A flat joint between a motor's rear shield and its cover must keep out hosed water and dust, and survive the cover being taken off for service. Positions are from the motor's axis.

1. It lies in a bed 88.6 x 90.4 mm, with corners cut by a 108.4 mm circle and rounded to 6 mm. The bed is 1.15 mm deep, and the cover closes it metal to metal.
2. The wiring room's mouth inside the bed is 81 mm wide and 84 mm high, with corners cut by a 103.8 mm circle. In the middle of each side a lip of the cover, 16 mm wide, reaches 3 mm into the shield, about 0.35 mm off the mouth's wall.
3. Four M4 screws pass at ±25 mm across and ±40 mm up. Each stands in an 8 mm boss on the mouth's edge. Their holes in the cover are open to the weather.
4. Air at 0 to 40 °C, with the motor warm behind it.
5. 4,000 a year.

The screw holes are open to the weather, so the sealing line has to pass inside them. The strip follows the bed and bends inward round each screw, with 3.1 mm of rubber left there, about 1.75 of it on the boss. Each screw then stands in a 4.5 mm notch that opens to the outer edge, and water that comes down its hole stays outside.

The sheet is 1.5 mm thick. The bed closes it to 1.15, a squeeze of 23 %, and the metal seat stops the screws from crushing it further. The outline is 0.3 mm smaller than the bed across, so it drops in without buckling. Squeezed rubber can bulge toward the open mouth. Only at the cover's four lips is it hemmed in: a side strip 3.65 mm wide spreads to 4.76, nearly 1 mm of it inward, and finds about 0.35. The rest, 0.61 x 1.15 = 0.7 mm², would have to go 2 mm down the gap between lip and wall. Cured rubber doesn't flow that far: it is nipped and torn there, or holds the cover off its metal seat. As drawn, the gasket fails here, and its opening must change: along each lip, for 20 mm and eased off at the ends, the edge must be set back 0.8 mm. The side strips are then 2.85 mm wide there and spread to 3.72, with 4.15 between the bed's wall and the lip; those at top and bottom are 2.25 wide and spread to 2.93, with 3.55.

NBR sheet stands water, grease and this temperature. The flat outline, with its opening and notches, is cut in one stroke on a steel-rule die.

The part in build123d (millimetres):

```python
"""Cover gasket. It runs inside the screws, and is notched for them."""

from build123d import *

M4_CLEAR = 4.5
ROOM = (81, 84)
BED, BED_CORNER_D, BED_R, BED_PLAY = (88.6, 90.4), 108.4, 6, 0.3  # the cover gasket's bed, inside a rim on which the cover seats
COVER_SCREWS = (50, 80)
GASKET_T = 1.5
GASKET_WEB = 3.1
COVER_HOLES = [(sx * COVER_SCREWS[0] / 2, sy * COVER_SCREWS[1] / 2) for sx, sy in ((1, 1), (-1, 1), (-1, -1), (1, -1))]


def bed_outline(z, less=0):
    """The cover gasket's bed, or what is that much smaller across."""
    with BuildSketch(Plane.XY.offset(z)) as bed:
        Rectangle(BED[0] - less, BED[1] - less)
        Circle((BED_CORNER_D - less) / 2, mode=Mode.INTERSECT)
        fillet(bed.vertices(), BED_R - less / 2)
    return bed.sketch


with BuildPart() as gasket:
    with BuildSketch(mode=Mode.PRIVATE) as window:
        Rectangle(*ROOM)
        Circle((BED_CORNER_D - BED_PLAY) / 2 - GASKET_WEB, mode=Mode.INTERSECT)
        for x, y in COVER_HOLES:
            SlotCenterPoint((x, 1.2 * y), (x, y), M4_CLEAR + 2 * GASKET_WEB, mode=Mode.SUBTRACT)
    with BuildSketch():
        add(bed_outline(0, BED_PLAY))
        add(window.sketch, mode=Mode.SUBTRACT)
        for x, y in COVER_HOLES:
            SlotCenterPoint((x, 1.2 * y), (x, y), M4_CLEAR, mode=Mode.SUBTRACT)
    extrude(amount=GASKET_T)

result = gasket.part
```
